This is the outer half of a drone's aileron, from y 913 mm off the aircraft's middle plane to a fixed wing tip at y 1,160, and it forms the last fifth of an aerofoil whose chord falls from 186 to 155 mm. It swings ±20° on a cloth strip 0.5 mm thick, which lies parallel to the upper surface, 1.25 mm under it at the hinge line, and reaches 9 mm into the part. The wing's skins end 0.5 mm ahead of the hinge line. The inner half, which the servo drives, offers a 12 mm long tongue that lies 0.95 mm inside the outer surface, between 11 and 27 mm aft of the hinge. Air loads give this half a hinge moment of about 0.05 N·m, low mass behind the hinge is wanted, and 150 are made yearly.

Low mass calls for a hollow flap, and a closed thin shell is also stiff in twist. Laser-sintered PA12 makes it in one piece with 0.85 mm walls.

Both ends are open. Loose powder leaves through them, and the inner half's tongue slides in with 0.1 mm for glue, which carries the servo's torque across the joint.

Material is left round the hinge line for a slot 0.7 mm high that ends 9.5 mm behind that line. The 0.5 mm strip is bonded into it, and the slot follows the slope of the upper surface.

Below the hinge the nose leans aft by 22°. At 20° down it still leans aft by 2°, and it would meet the wing's lower edge only at about 27°. On top only a narrow gap remains.

The flap ends at y 1,158.8, 1.2 mm short of the fixed tip, so it swings without rubbing.

CAD program (CadQuery, mm):

```python
"""Right outer aileron."""

import math
import cadquery as cq

THICK, CAMBER, EDGE = 0.125, 0.03, 0.85  # the section; the trailing edge is two skins thick
ROOT_Y = 100
TIP_Y = 1160
AILERON_Y, AILERON_CHORD = 666, 0.8
FLAP_WALL, AILERON_JOINT = 0.85, 913  # an aileron is longer than the sintering chamber, so it is bonded from two halves
HINGE_HALF, HINGE_DEPTH = 9, 1.25
AILERON_SWING = 20
AILERON_SLOPE = 9.7


def lead(y):
    return 347 + 0.061 * y


def trail(y):
    return 645 - 0.062 * y


def ordinate(u, chord, side):
    """Height of a four-digit NACA section at the share u of its chord; side is 1 above and -1 below."""
    half = 5 * THICK * (0.2969 * math.sqrt(u) - 0.126 * u - 0.3516 * u ** 2 + 0.2843 * u ** 3 - 0.1036 * u ** 4)
    mean = CAMBER * ((0.8 * u - u * u) / 0.16 if u < 0.4 else (0.2 + 0.8 * u - u * u) / 0.36)
    return chord * (mean + side * half) + side * EDGE * u


def aerofoil(y, x0, x1, inset=0.0):
    """A section across y from x0 to x1, moved in by inset."""
    def point(u, side):
        z, ahead = (ordinate(v, x1 - x0, side) for v in (u, u + 1e-9))
        slope = (ahead - z) / (1e-9 * (x1 - x0))
        step = side * inset / math.hypot(1, slope)
        return cq.Vector(x0 + u * (x1 - x0) + slope * step, y, z - step)

    end = 1
    while inset > 0 and point(end, 1).z - point(end, -1).z < 0.1:
        end -= 0.0005
    shares = [end * (1 - math.cos(math.pi * k / 20)) / (1 - math.cos(math.pi * 14 / 20)) for k in range(15)]
    points = [point(u, 1) for u in shares[::-1]] + [point(u, -1) for u in shares[1:]]
    return cq.Wire.assembleEdges([
        cq.Edge.makeSpline(points, parameters=[float(k) for k in range(29)]),
        cq.Edge.makeLine(points[-1], points[0]),
    ])


def wing(inset=0.0):
    sections = [aerofoil(y, lead(y), trail(y), inset) for y in (ROOT_Y - 10, TIP_Y + 10)]
    return cq.Workplane(obj=cq.Solid.makeLoft(sections, True))


def on_wing(x, y, side):
    chord = trail(y) - lead(y)
    return cq.Vector(x, y, ordinate((x - lead(y)) / chord, chord, side))


def hinge_line(inner, outer):
    """A plane across the hinge, just under the upper skin; x points aft and y up."""
    along = (outer - inner).normalized()
    aft = along.cross(cq.Vector(0, 0, 1))
    return cq.Plane(inner - cq.Vector(0, 0, HINGE_DEPTH), aft, along * -1)


AILERON = hinge_line(*(on_wing(lead(y) + AILERON_CHORD * (trail(y) - lead(y)), y, 1) for y in (AILERON_Y, TIP_Y)))


def prism(side_view):
    """An outline of (x, z) extruded along the hinge."""
    return cq.Workplane(AILERON).polyline(side_view).close().extrude(520, both=True)


def bevel(x, z):
    return x - z * math.tan(math.radians(AILERON_SWING + 2)), z


def aileron(y0, y1):
    """A hollow flap with a slot for its hinge strip and a bevel for its swing."""
    room = wing(FLAP_WALL).intersect(prism([
        (HINGE_HALF + 1.5, 12), (HINGE_HALF + 1.5, -3.1), bevel(1.5, -1.8), bevel(1.5, -25), (80, -25), (80, 12),
    ]))
    slot = (
        cq.Workplane(AILERON)
        .transformed(rotate=(0, 0, -AILERON_SLOPE))
        .center((HINGE_HALF + 0.5 - 1) / 2, 0)
        .rect(HINGE_HALF + 0.5 + 1, 0.7)
        .extrude(520, both=True)
    )
    return (
        wing()
        .intersect(cq.Workplane().box(1000, y1 - y0, 100, centered=False).translate((300, y0, -50)))
        .intersect(prism([(0.4, 12), (0.4, 0), bevel(0.4, -25), (80, -25), (80, 12)]))
        .cut(room)
        .cut(slot)
    )


result = aileron(AILERON_JOINT, TIP_Y - 1.2)
```
